- Keeps a hinge pin from slipping out at the wrist of a child's artificial hand, and covers its end.
- Datum: the outer face of the palm's ear, measured outward along the pin.
- The ear ends in a half round of radius 8 about the pin, and turns against this piece. Its bore is 7.2 wide at the face.
- The pin tapers from 6 to 5.2 diameter by 0.3 and stays 5.2 to 3.45. There two opposed sprung barbs begin, 6.2 across with square shoulders; they end at 4.85. The prongs close toward each other.
- Cord and wrist forces act across the pin, so no working load runs along it. Tugs from clothing must not open the joint.
- A clinician must be able to take it off; a child should not do so by chance.
- Sleeves slide over it: nothing beyond 9 mm from the datum.
- 200 a year, washed with soap and water.

Nothing pulls along the pin in use, so a plain disc that snaps over the barbs is enough. It is printed solid in PLA on its inner face.

The bore is 5.4 mm, 0.2 over the neck, so each barb catches by 0.4. The floor under the barbs is 3 mm thick. With the cap 0.3 off the ear, that leaves 0.15 of end play and the joint turns freely.

The barbs lie sunk in a counterbore 6.8 wide and 1.6 deep. Cloth can't reach them, and to free the cap both must be pinched together with a tool. The cap is 4.6 mm high, level with the pin's end, and stands 4.9 from the ear.

Its 17 mm diameter just covers the ear's 16 mm round end. The outer edge is rounded by 2.4 so that sleeves slide over, and a 0.3 chamfer leads the bore onto the barbs.

The part in build123d (millimetres):

```python
"""Wrist cap. Both barbs lie sunk in its counterbore, and must be pinched together to free it.
z runs outward along the pin from the cap's inner face, which lies 0.3 outside the ear's face."""

from build123d import *

PUSH = 0.2
PLAY = 0.3
WRIST_PIN = dict(d=6, neck=5.2, flats=4.7, head=(9, 1.4), split=10.2, barb=1.4)
WRIST_CATCH = 0.4
CAP_D, CAP_H, CAP_FLOOR = 17, 4.6, 3

bore = (WRIST_PIN["neck"] + PUSH) / 2
with BuildPart() as cap:
    Cylinder(CAP_D / 2, CAP_H, align=(Align.CENTER, Align.CENTER, Align.MIN))
    fillet(cap.edges().sort_by(Axis.Z)[-1], 2.4)
    with Locations((0, 0, CAP_H)):
        CounterBoreHole(bore, bore + WRIST_CATCH + PLAY, CAP_H - CAP_FLOOR)
    chamfer(cap.edges().group_by(Axis.Z)[0], 0.3)

result = cap.part
```
